- Sits on a ball nut inside an electric cylinder and meets a rubber end stop.
- Datum: the nut flange's top face, on the axis.
- The nut's flange has six M5 screws on a 38 mm circle, at 0, 45, 135, 180, 225 and 315 degrees. Heads are 8.5 mm across and 5 high.
- The rubber ring above is 47 x 36 mm, so it lands on those heads.
- A fixed sleeve, 21.8 mm across, hangs inside the ring. It dips into this part once the rubber is pressed by more than 7 mm.
- A 16 mm screw turns in the middle. The surrounding bore is 50 mm.
- Estimated load in a fault: 14 kN. Parked, the ring rests on it with up to 1.34 kN.
- Yearly need: 1,200.

Screw heads would dent and cut the rubber, so the plate's main task is to hide them. It is 8 mm thick, with counterbores 9 mm wide and 5.2 mm deep. The heads end 0.2 mm below the face, and 2.8 mm of metal stays under them. The same six screws hold plate and nut together.

The bore is 23 mm, which clears the sleeve by 0.6 mm all round when the rubber gives way. The outside is 49 mm: 0.5 mm clear of the cylinder's bore, and wide enough to back the whole rubber ring. The counterbores leave 1 mm to that edge.

Even with the counterbores taken off, the ring bears on over 400 mm², so 14 kN gives under 35 MPa. 6061-T6 takes that easily and adds little moving mass. The plate is turned, then drilled.

The model, in build123d:

```python
"""Buffer plate."""

import math
from build123d import *

CLEAR = {3: 3.4, 4: 4.5, 5: 5.5, 6: 6.6, 8: 9, 10: 11}
NUT_PCD = 38
NUT_ANGLES = (0, 45, 135, 180, 225, 315)
BUFFER_T, BUFFER_BORE, BUFFER_SINK_D, BUFFER_SINK = 8, 23, 9, 5.2  # the plate that sinks the nut's screws and meets the top bumper
PISTON_D = 49
BUFFER_OUT = [(PISTON_D, 0), (PISTON_D, BUFFER_T - 0.3), (PISTON_D - 0.6, BUFFER_T)]
BUFFER_IN = [(BUFFER_BORE, 0), (BUFFER_BORE, BUFFER_T - 0.5), (BUFFER_BORE + 1, BUFFER_T)]


def half_section(outside, inside=None):
    """The face that is revolved about z, from a turned piece's outlines."""
    inside = inside or [(0, outside[0][1]), (0, outside[-1][1])]
    spot = lambda p: (p[0] / 2, 0, p[1])
    edges = [Edge.make_line(spot(inside[k]), spot(outside[k])) for k in (0, -1)]
    for run in (outside, inside):
        for a, b in zip(run, run[1:]):
            if len(b) == 2:
                edges.append(Edge.make_line(spot(a), spot(b)))
                continue
            chord = Vector(spot(b)) - Vector(spot(a))
            rise = b[2] - math.sqrt(b[2] ** 2 - chord.length**2 / 4)
            edges.append(Edge.make_three_point_arc(spot(a), Vector(spot(a)) + chord / 2 + Vector(chord.Z, 0, -chord.X).normalized() * rise, spot(b)))
    return Face(Wire.combine(edges)[0])


def on_circle(across, angles, z):
    return [(across / 2 * math.cos(math.radians(a)), across / 2 * math.sin(math.radians(a)), z) for a in angles]


with BuildPart() as plate:
    revolve(half_section(BUFFER_OUT, BUFFER_IN), Axis.Z)
    with Locations(*on_circle(NUT_PCD, NUT_ANGLES, BUFFER_T)):
        CounterBoreHole(CLEAR[5] / 2, BUFFER_SINK_D / 2, BUFFER_SINK)

result = plate.part
```
